A motor-driver chip on a small circuit board gives off 2 W when both motors stall, and needs cooling by still room air of up to 35 °C. The chip stands upright. Its metal tab is 20 mm wide and 1.6 thick, reaches 22.5 mm above the board, and has a hole for an M3 x 6 screw, with a 0.5 mm washer, 19.7 mm up on the centre line. The screw comes from the chip's side. Behind the tab's plane there are 14 mm before a loop of wires, and the board's screw heads leave 31 mm of width. Keep it under 30 mm high. We build 10,000 boards a year.

Still air takes away roughly 10 W per square metre and kelvin, so surface decides. A finned aluminium extrusion, sawn to 25 mm, has a constant section and needs only one drilled and tapped hole.

Six fins, 5.8 mm long and 1.1 thick, stand on a 3 mm base 23 mm wide. Two 6 mm wings reach forward past the chip, 20.8 mm apart, so its 20 mm body fits between them. The outline measures about 146 mm; times 25 mm that is 36 cm², or some 27 K/W. Two watts then raise it by about 55 K, to 90 °C on a 35 °C day. The chip stands that, but a finger does not: metal at 90 °C burns skin within a second, and nothing covers the sink. So the board's designer is asked to print the hot-surface sign, ISO 7010 W017, 8 mm high on the board at each side of the sink, next to the wings and clear of the screw heads. The gaps between the fins are only 3.3 mm, so it may run hotter, which is to be tested.

The screw has 3.9 mm left after washer and tab, more than the base's thickness. An even number of fins puts a gap on the centre line, so its point comes out between two of them. The sink is anodised black, which helps it radiate.

CAD program (FreeCAD, mm):

```python
"""Heat sink."""

import FreeCAD as App
import Part
from FreeCAD import Vector

SIDES = (-1, 1)  # left, right
M3 = 3
PITCH = 2.54
SINK_W, SINK_H, SINK_FINS, FIN_T, FIN_L, SINK_BASE, SINK_WING = 23, 25, 6, 1.1, 5.8, 3, 6
SINK_SCREW_Z = 19.7


def both(*spots):
    """Each spot on the left and on the right."""
    return [(x, side * y) for x, y in spots for side in SIDES]


def row(count, pitch=PITCH):
    return [(k - (count - 1) / 2) * pitch for k in range(count)]


def heat_sink_body():
    """The chip's face is x = 0; fins run to -x, two wings to +x."""
    base = Part.makeBox(SINK_BASE, SINK_W, SINK_H, Vector(-SINK_BASE, -SINK_W / 2, 0))
    parts = []
    for y in row(SINK_FINS, (SINK_W - FIN_T) / (SINK_FINS - 1)):
        parts.append(Part.makeBox(FIN_L, FIN_T, SINK_H, Vector(-SINK_BASE - FIN_L, y - FIN_T / 2, 0)))
    for x, y in both((0, (SINK_W - FIN_T) / 2)):
        parts.append(Part.makeBox(SINK_WING, FIN_T, SINK_H, Vector(x, y - FIN_T / 2, 0)))
    return base.multiFuse(parts).removeSplitter()


sink = heat_sink_body()
hole = Part.makeCylinder(M3 / 2, SINK_BASE + 2, Vector(-SINK_BASE - 1, 0, SINK_SCREW_Z), Vector(1, 0, 0))
sink = sink.cut(hole)

result = sink
Part.show(result)
```
